Two of these carry the vacuum chamber of a coating machine, one on each side, running from front to rear.

Requirements, with lengths from the front end:
- It spans 820 mm between two cross members, each 40 mm high, and is welded to both with its top level with theirs.
- The chamber's lugs lie on top. An M10 bolt passes down through each, at 250 mm and 550 mm, on the beam's middle line. A sleeve of 16 mm outside diameter round each bolt takes its clamping force.
- Each bolt place carries up to 950 N: the chamber with its pumps, and the source flange if that hangs from it.
- The chamber may sink by 1 mm at most.
- Indoors, painted; 24 a year.

This is a beam on two ends with two loads, so I size it by stress at the bolt holes and by sag. A 40 × 40 mm hollow section matches the height of the cross members. The worst moment is at the rear bolt, 927 N × 270 mm = 250 N m. With a 5 mm wall, and with both holes taken out of the section, about 4,100 mm³ of section modulus is left. That gives some 60 MPa in S235. The sag comes to about 0.65 mm, inside the 1 mm allowed.

The two holes are 16.2 mm and go through both walls, so the 16 mm sleeves slide in and the bolts can't crush the hollow section. They sit at 250 and 550 mm, which is 10 mm forward of symmetric, so the jig has to mark the front end. The piece is sawn to 820 mm, drilled in that jig and left plain at the ends for welding.

CAD program (build123d, mm):

```python
"""Chamber beam. The origin is at its middle; the front end is at y = -410."""

from build123d import *

TRAVEL = 740
FRAME_TUBE = (40, 40, 5, 7)
POST = FRAME_TUBE[0]
FRONT_Y = 300
DEPTH = 900
SLEEVES = {6: (10, 1.7), 8: (13, 2), 10: (16, 2.5)}  # crush sleeves in hollow sections, by screw: diameter and wall
CHAMBER_Y = TRAVEL
LUG_Y = 150
Z = Vector(0, 0, 1)
SINKING = (Align.CENTER, Align.CENTER, Align.MAX)


def at(x=0, y=0, z=0, way=Z):
    """A place whose own z points along way: out of the metal, for a hole."""
    return Plane((x, y, z), z_dir=way).location


def drill(places, d, depth):
    with Locations(*places):
        Cylinder(d / 2, depth, align=SINKING, mode=Mode.SUBTRACT)


def tube(section, length, axis):
    """Hollow section (across, high, wall, corner), centred on the origin, along X, Y or Z."""
    w, h, wall, r = section
    plane = {"X": Plane.YZ, "Y": Plane.XZ, "Z": Plane.XY}[axis]
    with BuildSketch(plane) as outline:
        RectangleRounded(w, h, r)
        RectangleRounded(w - 2 * wall, h - 2 * wall, r - wall, mode=Mode.SUBTRACT)
    extrude(outline.sketch, length / 2, both=True)


def sleeve_hole(screw):
    return SLEEVES[screw][0] + 0.2


SIDE_LENGTH = DEPTH - 2 * POST
MIDDLE_Y = FRONT_Y + DEPTH / 2

with BuildPart() as piece:
    tube(FRAME_TUBE, SIDE_LENGTH, "Y")
    drill([at(0, CHAMBER_Y - MIDDLE_Y + k * LUG_Y, POST / 2) for k in (1, -1)], sleeve_hole(10), POST)

result = piece.part
```
